We need the arms that carry the control cabinet and the valve panel beside a pallet nailing machine. Each stands out level from a vertical steel tube face, which is the datum. The cabinet's back is 80 mm from that face and its floor reaches to 330 mm. M8 screws come down through the floor at 130 and 240 mm, and an M6 earth screw at 195 mm, all on the arm's centreline. The valve panel uses the same M8 positions, but reaches only to 280 mm.

The full cabinet weighs about 50 kg, with its centre 205 mm out. It sits unevenly on two arms, so one takes two thirds: 330 N. The shed is dusty and unheated. Nobody can get a spanner under the cabinet once the cables are in. One pattern should serve all four places, 240 a year.

The arm is a plain cantilever, so I use flat bar, 40 mm wide and 25 mm high, sawn to length in S235 and welded to the tube face by its end. At the weld, 330 N x 205 mm is 68 N m. The section modulus is 40 x 25²/6 = 4,167 mm³, which gives 16 MPa, and the bar sags about 0.1 mm under the load.

It is 280 mm long. That ends flush with the valve panel and 50 mm short of the cabinet's front edge, out of the way of feet, and still runs 40 mm past the front screw and 75 mm past the cabinet's centre. A bar of 320 mm would carry the cabinet almost to its front edge, but under the valve panel it would stick out 40 mm past the panel, where a foot or shin can strike its sawn end.

With no room for a spanner underneath, nuts are out. The holes at 130 and 240 mm are tapped M8 through the full 25 mm, and the earth hole at 195 mm is tapped M6. All four bars get all three holes, so there is one drilling setup and no handed part. The bar is painted after welding with its threads masked, which keeps the earth contact bare.

The model, in build123d:

```python
"""Bearer."""

from build123d import *

TUBE = 80
TUBE_CORNER = 1.5  # outer radius, in walls
POST_Y = 900
OUTSIDE_Y = POST_Y + TUBE / 2
CABINET_X = -100
CABINET_Y = 1020
BEARER, BEARER_L, BEARERS_X, BEARER_BOLTS = (40, 25), 280, (-590, -400, -300, 0), (50, 160)  # ends flush with the valve panel
FRAME_EARTH = (BEARERS_X[3] - CABINET_X, 115)
X = Vector(1, 0, 0)
CUT = Mode.SUBTRACT


def stock(section, start, end, mitre=0):
    """Flat bar (w, h) or rectangular tube (w, h, wall) along X; the far end is cut to a mitre, longer on top."""
    w, h, *wall = section
    with BuildSketch(Plane.YZ.offset(start)) as sketch:
        if wall:
            RectangleRounded(w, h, TUBE_CORNER * wall[0])
            RectangleRounded(w - 2 * wall[0], h - 2 * wall[0], (TUBE_CORNER - 1) * wall[0], mode=CUT)
        else:
            Rectangle(w, h)
    extrude(sketch.sketch, end - start + (h if mitre else 0))
    if mitre:
        split(bisect_by=Plane((end, 0, 0), z_dir=X.rotate(Axis.Y, mitre)), keep=Keep.BOTTOM)


def drill(d, points=((0, 0),), plane=Plane.XY, depth=None):
    with Locations(plane), Locations(*points):
        Hole(d / 2, depth)


start = CABINET_Y - OUTSIDE_Y
with BuildPart() as p:
    stock(BEARER, 0, BEARER_L)
    drill(8, [(start + y, 0) for y in BEARER_BOLTS])
    drill(6, [(start + FRAME_EARTH[1], 0)])

result = p.part
```
